Chips from a router bit pass through an opening in the fence and must be led into a vacuum hose. This part does that.

It sits in the inside corner of an aluminium angle, 80 x 80 x 6 with a 4 mm root radius, lying on the table with one leg upright. Datum: middle of the angle's outer heel. The upright has an arch 80 wide and 57 high. The base leg has a notch 80 wide, reaching 45 back. Two M5 threaded holes are in the upright at ±57, 40 up. Clamp knobs 40 mm across stand at ±130, 40 up.

Hose cuffs measure 63 to 63.5 mm outside and are pushed in by hand. Keep the passage at least 48 mm across and stay below the fence's top edge, 153 up. The hose should lead away behind the fence. Quantity: 10,000 a year.

The part must cover both openings of the angle at once and grip a hose. It is injection moulded in ABS.

A V-shaped flange, 3 mm thick and 130 wide, lies on both legs of the angle and clears the knobs. Two drilled 5.5 mm holes take M5 screws into the upright. On the flange stands a hood 96 x 90 mm with 2.5 mm walls, wide enough for the 80 mm openings.

The spigot leaves at 45°, halfway between the legs. That leads the hose up and back, ends about 98 mm above the table, and lets the mould open along the spigot.

The bore is 63.9 mm at the mouth and narrows by 0.8° a side, which also serves as draft. A 63.5 cuff wedges about 14 mm in and a 63 cuff about 32, give or take 7 mm for the scatter of the moulding, all inside the 45 mm spigot. A 0.8 mm chamfer leads them in.

The 63 cuff sets the taper. At 0.6° a side the bore is still 62.9 mm at its inner end, and an ABS moulding of this size scatters by about 0.2 mm either way, so a wide one lets the cuff slip through into the hood. At 0.8° the inner end is 62.6 mm, and even a wide one grips.

The model, in OpenSCAD:

```openscad
// Dust port.

$fn = 96;

DRAFT = 1;
ANGLE_T = 6;
ROOT_R = 4;
HOOD_W = 96;
HOOD_L = 90;
HOOD_H = 51;
HOOD_WALL = 2.5;
PORT_TILT = 45;
FLANGE_W = 130;
FLANGE_L = 72;
FLANGE_T = 3;
PORT_SCREW_X = 57;
PORT_SCREW_Z = 40;
M5_HOLE = 5.5;  // short M5 screws in the flange
SPIGOT_D = 69;
SPIGOT_L = 45;
HOSE_TAPER = 0.8;
HOSE_D = 63.5;
HOSE_LEAD = 0.4;
MOUTH_CHAMFER = 0.8;  // a socket's mouth is wider than its cuff, which wedges about 14 deep, or 32 if it measures 63

eps = 0.01;

function slope(height, angle = DRAFT) = height * tan(angle);

function arc(centre, r, from, to, steps = 24) =
    [for (i = [0 : steps])
        let (a = from + (to - from) * i / steps)
        centre + r * [cos(a), sin(a)]];

PORT_SCREWS = [for (i = [-1, 1]) [i * PORT_SCREW_X, PORT_SCREW_Z - ANGLE_T]];

// turns the angle's corner by 45° about x, so that the spigot stands along z
module heel() {
    rotate([PORT_TILT, 0, 0]) children();
}

// The room in the angle's corner, less a layer of inset along both legs.
module port_corner(inset, length) {
    root = ROOT_R + FLANGE_T;
    heel()
        rotate([90, 0, 90])
            linear_extrude(height = 2 * FLANGE_W, center = true)
                polygon(concat(
                    [[length, inset], [length, length], [inset, length]],
                    arc([root, root], root - inset, 180, 270)
                ));
}

module hood(inset) {
    height = HOOD_H - inset;
    spread = slope(height) - inset;
    base_r = 2 * HOOD_WALL + spread;
    top_r = base_r - slope(height);
    fillet = 1.5 * HOOD_WALL - inset;
    fillet_x = top_r + slope(fillet) - fillet / cos(DRAFT);

    // a drafted post with a rounded top in each corner
    hull()
        for (x = [-1, 1], y = [-1, 1])
            translate([x * (HOOD_W / 2 - 2 * HOOD_WALL), y * (HOOD_L / 2 - 2 * HOOD_WALL), 0])
                rotate_extrude()
                    polygon(concat(
                        [[0, 0], [base_r, 0]],
                        arc([fillet_x, height - fillet], fillet, DRAFT, 90),
                        [[0, height]]
                    ));
}

// The spigot with the fillet at its foot.
module spigot() {
    mouth = HOOD_H + SPIGOT_L;
    lean = slope(SPIGOT_L, HOSE_TAPER);
    fillet = HOOD_WALL / 2;
    fillet_x = SPIGOT_D / 2 + lean - slope(fillet, HOSE_TAPER) + fillet / cos(HOSE_TAPER);

    rotate_extrude($fn = 192)
        polygon(concat(
            [[0, HOOD_H - eps], [fillet_x, HOOD_H - eps]],
            arc([fillet_x, HOOD_H + fillet], fillet, 270, 180 + HOSE_TAPER),
            [[SPIGOT_D / 2, mouth], [0, mouth]]
        ));
}

// The tapered bore with the chamfer at its mouth.
module socket() {
    mouth = HOOD_H + SPIGOT_L;
    bore = (HOSE_D + HOSE_LEAD) / 2;
    bore_l = SPIGOT_L + HOOD_WALL;
    bottom_r = bore - slope(bore_l, HOSE_TAPER);

    rotate_extrude($fn = 192)
        polygon([
            [0, mouth - bore_l - eps],
            [bottom_r, mouth - bore_l - eps],
            [bottom_r, mouth - bore_l],
            [bore - MOUTH_CHAMFER * sin(HOSE_TAPER), mouth - MOUTH_CHAMFER * cos(HOSE_TAPER)],
            [bore + MOUTH_CHAMFER, mouth],
            [bore + MOUTH_CHAMFER, mouth + eps],
            [0, mouth + eps]
        ]);
}

// The flange's blank, drafted on all sides.
module flange_block() {
    height = HOOD_H + SPIGOT_L;
    linear_extrude(
        height = height,
        scale = [1 - 2 * slope(height) / FLANGE_W, 1 - slope(height) / FLANGE_L]
    )
        square([FLANGE_W, 2 * FLANGE_L], center = true);
}

// The spigot stands along z; origin in the angle's inside corner.
module moulded_port() {
    difference() {
        union() {
            intersection() {
                union() {
                    difference() {
                        flange_block();
                        port_corner(FLANGE_T, 2 * FLANGE_L);
                    }
                    hood(0);
                }
                port_corner(0, FLANGE_L);
            }
            spigot();
        }
        hood(HOOD_WALL);
        socket();
    }
}

module screw_holes() {
    heel()
        for (p = PORT_SCREWS)
            translate([p[0], -eps, p[1]])
                rotate([-90, 0, 0])
                    cylinder(d = M5_HOLE, h = FLANGE_T + 2 * eps);
}

difference() {
    moulded_port();
    screw_holes();
}
```
